- Housing of a robot's gripper, between its coupling and the head in which two racks slide. Heights are from the robot's tool face.
- Coupling: recess Ø71 from 14.5 to 16; four M5 threads on Ø63 at 30, 150, 210 and 330°, screwed from the head's side.
- Gear motor: Ø32, 68 long, output face up at 97, pilot Ø14, two M3 threads on Ø22 along X. Its leads loop at Ø44 near 40.
- Circuit board: Ø44, plugs up to 32. Cable gland M8 × 1 at 29, on +Y.
- Head: 60 mm wide across Y, seated at 103. Four M3 at X ±16, Y ±24; two Ø3 dowels at Y ±24.
- The racks slide on the face at 103 and press on it with about 400 N at their ends, out to X ±32.5.
- Splashes. Outside at most Ø85.
- 3,000 a year.

Motor, coupling and head share one axis, so I turn the body from 6061 and mill the rest. The room inside is Ø48 round the board and lead loops, then narrows to Ø38 round the motor. The outside follows it: Ø75 at the foot, a Ø52 waist, and Ø76 at the top, so the racks are carried over their whole travel. Flats 60 mm apart match the head.

The four M5 screws lie outside the room. Each has a 15 mm scallop with its seat at 35.5, which leaves 2.5 mm of wall there and lets the screw come in from the side.

A 6 mm deck carries the motor. Its screw heads are sunk to end 0.5 mm below the sliding face, otherwise the gripper's head could not seat over them. That face needs a hard skin under steel racks, so the body is hard anodised to 25 µm. Half of that layer grows outward, about 12 µm on each surface: it would make the Ø3 holes 25 µm too tight for their dowels, and take most of the 15 µm of play round the spigot and the motor's pilot. So the dowel holes and all threads are plugged for the bath, and the spigot and the pilot bore are turned with 12 µm a side more play, to reach the program's sizes once coated. Four further M3 threads are in the flats.

CAD program (CadQuery, mm):

```python
"""Gripper body."""

import cadquery as cq

SLIP = 0.015
LEAD = 0.4  # lead-in chamfer
PITCH = {2.5: 0.45, 3: 0.5, 4: 0.7, 5: 0.8, 6: 1, 8: 1, 16: 1.5}
CLEARANCE_HOLE = {2.5: 2.9, 3: 3.4, 4: 4.5, 5: 5.5, 6: 6.6}
DOWEL_D = 3
DOWEL_L = 8
GRIPPER_R, COUPLING_H, COUPLING_RECESS = 37.5, 16, (35.5, 1.5)
WAIST_R, WAIST = 26, (37, 56, 79, 94)
HEAD_R = 38
HEAD_W = 60
HEAD_Z = 103
BODY_CIRCLE, BODY_ANGLES, BODY_SEAT, BODY_POCKET = 63, (30, 150, 210, 330), 35.5, 15
HEAD_SCREWS = (32, 48)
HEAD_PINS = 24
SIDE_HOLES, SIDE_HOLE_Z = 18, 96.5
BODY_ROOM, MOTOR_ROOM, DECK_Z, MOTOR_PILOT, MOTOR_CIRCLE = 24, 19, 97, 14, 22
LEAD_HOLE, LEAD_Z = 8, 29


def outline(corners):
    """A closed half section on XZ through corners (u, v), (u, v, chamfer) or (u, v, 0, radius)."""
    points = [c[:2] for c in corners]
    sketch = cq.Sketch().polygon(points + points[:1])
    for u, v, *size in corners:
        if size:
            corner = sketch.reset().vertices(cq.selectors.NearestToPointSelector((u, v, 0)))
            sketch = corner.chamfer(size[0]) if size[0] else corner.fillet(size[1])
    return cq.Workplane("XZ").placeSketch(sketch.reset())


def tapped_hole(d, depth):
    """A blind tapped hole down from z = 0, drilled three pitches deeper."""
    core, end = (d - PITCH[d]) / 2, depth + 3 * PITCH[d]
    return outline([(0, 0), (d / 2, 0), (d / 2, -depth), (core, -depth), (core, -end), (0, -end - 0.6 * core)]).revolve()


def reamed_hole(d, depth):
    """A blind H7 hole down from z = 0, over its pilot hole."""
    pilot, end = d / 2 - 0.1, depth + 0.6
    return outline([(0, 0), (d / 2, 0), (d / 2, -depth), (pilot, -depth), (pilot, -end), (0, -end)]).revolve()


BODY_FOOT = COUPLING_H - COUPLING_RECESS[1]


def gripper_body_section():
    spigot = COUPLING_RECESS[0] - SLIP
    return outline([(BODY_ROOM, BODY_FOOT, LEAD), (spigot, BODY_FOOT, LEAD), (spigot, COUPLING_H + 0.1), (GRIPPER_R, COUPLING_H + 0.1, 0.3),
                    (GRIPPER_R, WAIST[0], 0, 12), (WAIST_R, WAIST[1], 0, 22), (WAIST_R, WAIST[2], 0, 14), (HEAD_R, WAIST[3], 0, 12), (HEAD_R, HEAD_Z, 0.3),
                    (MOTOR_PILOT / 2, HEAD_Z), (MOTOR_PILOT / 2, DECK_Z), (MOTOR_ROOM, DECK_Z), (MOTOR_ROOM, 52), (BODY_ROOM, 42)])


def body_pocket():
    """The scallop round one of the four bolt heads, on a plane that faces +X."""
    return (
        cq.Workplane("XY", origin=(WAIST_R + 0.5, 0, BODY_SEAT))
        .box(15, BODY_POCKET, 30, centered=(False, True, False))
        .edges("|X")
        .fillet(3.2)
    )


body = gripper_body_section().revolve()

# flats on both sides of the head
flats = (
    cq.Workplane("XY", origin=(0, 0, WAIST[1] + 10))
    .pushPoints([(0, HEAD_W / 2 + 10), (0, -HEAD_W / 2 - 10)])
    .rect(2 * HEAD_R, 20)
    .extrude(HEAD_Z)
)
body = body.cut(flats)

# body bolts
pocket = body_pocket()
bolt_hole = (
    cq.Workplane("XY", origin=(BODY_CIRCLE / 2, 0, BODY_FOOT))
    .circle(CLEARANCE_HOLE[5] / 2)
    .extrude(BODY_SEAT - BODY_FOOT)
)
for angle in BODY_ANGLES:
    body = body.cut(pocket.rotate((0, 0, 0), (0, 0, 1), angle))
    body = body.cut(bolt_hole.rotate((0, 0, 0), (0, 0, 1), angle))

# motor screws, head bolts and head dowels
top = cq.Workplane("XY", origin=(0, 0, HEAD_Z))
motor_seat = HEAD_Z - (DECK_Z + 2.5)
body = (
    body.copyWorkplane(top)
    .pushPoints([(MOTOR_CIRCLE / 2, 0), (-MOTOR_CIRCLE / 2, 0)])
    .cboreHole(CLEARANCE_HOLE[3], 6, motor_seat, motor_seat + 5)
)
body = body.cut(top.rarray(*HEAD_SCREWS, 2, 2).eachpoint(tapped_hole(3, 7.5), True))
body = body.cut(top.pushPoints([(0, HEAD_PINS), (0, -HEAD_PINS)]).eachpoint(reamed_hole(DOWEL_D, DOWEL_L / 2), True))

# side threads
side_threads = (
    cq.Workplane("XZ", origin=(0, -HEAD_W / 2, SIDE_HOLE_Z))
    .pushPoints([(-SIDE_HOLES / 2, 0), (SIDE_HOLES / 2, 0)])
    .eachpoint(tapped_hole(3, 5), True)
)
body = body.cut(side_threads).cut(side_threads.rotate((0, 0, 0), (0, 0, 1), 180))

# lead entry
lead_entry = cq.Workplane("ZX", origin=(0, GRIPPER_R - 1, LEAD_Z))
body = body.cut(lead_entry.circle(11 / 2).extrude(5))
body = body.cut(lead_entry.circle(LEAD_HOLE / 2).extrude(-15))  # M8 x 1

result = body
```
